The lid of an electrical box must keep out dust and water jets (IP65) at 5 to 45 °C, and be opened now and then for service. It is a flat steel plate, 2 mm thick and 316 × 158 mm, with 6 mm corner radii. It closes a window of 280 × 122 mm with the same radii, centred under it. From that centre, ten M4 screws stand at (±149, ±70), (±49.7, ±70) and (±149, 0) mm. This part seals between lid and box, and 400 are needed a year.

A 2 mm lid held every 99 mm along its long sides would bow between the screws over a hard rubber seal. Closed-cell foam needs little pressure and soaks up no water, so it suits thin sheet. I take it 3 mm thick and let the screws press it to 2 mm, which also takes up unevenness in the folded box. Nothing else stops the lid there, and a screw tightened as usual would crush the foam. So each is turned only until the gap beside it is 2 mm, and medium thread locker, renewed at each service, holds it there and closes its thread to water.

The ring fills the whole land: 316 × 158 mm outside and 280 × 122 mm inside, 18 mm wide all round. The screws pass through the middle of that width in 4.5 mm holes, so there is foam on both sides of each one, and the screws keep the gasket in place during fitting.

It is cut flat by laser, which needs no tool at this volume.

The part in CadQuery (millimetres):

```python
"""Lid gasket, drawn where it lies on the box: the window's centre is at (-313, 0, 292), on the gasket's underside, and its length runs along Y."""

import cadquery as cq

FOAM_T = 3
BOX_FRONT, BOX_WIDTH, BOX_TOP, BOX_T, BOX_LAND = -232, 330, 290, 2, 18
LID_SIZE = (BOX_WIDTH - 14, 158)  # the lid closes a window of the welded case, on a gasket as wide as the land
LID_SEAT = cq.Plane(origin=(BOX_FRONT - BOX_T - LID_SIZE[1] / 2, 0, BOX_TOP + BOX_T), xDir=(0, 1, 0), normal=(0, 0, 1))
ROUND_A_WINDOW = [(u, v) for u in (-1, -1 / 3, 1 / 3, 1) for v in (1, -1)] + [(1, 0), (-1, 0)]
LID_HOLES = [(u * (LID_SIZE[0] - BOX_LAND) / 2, v * (LID_SIZE[1] - BOX_LAND) / 2) for u, v in ROUND_A_WINDOW]
window = [s - 2 * BOX_LAND for s in LID_SIZE]

result = (
    cq.Workplane(LID_SEAT)
    .rect(*LID_SIZE)
    .rect(*window)
    .extrude(FOAM_T)
    .edges("|Z")
    .fillet(6)
    .copyWorkplane(cq.Workplane(LID_SEAT))
    .pushPoints(LID_HOLES)
    .circle(4.5 / 2)
    .cutBlind(FOAM_T)
)
```
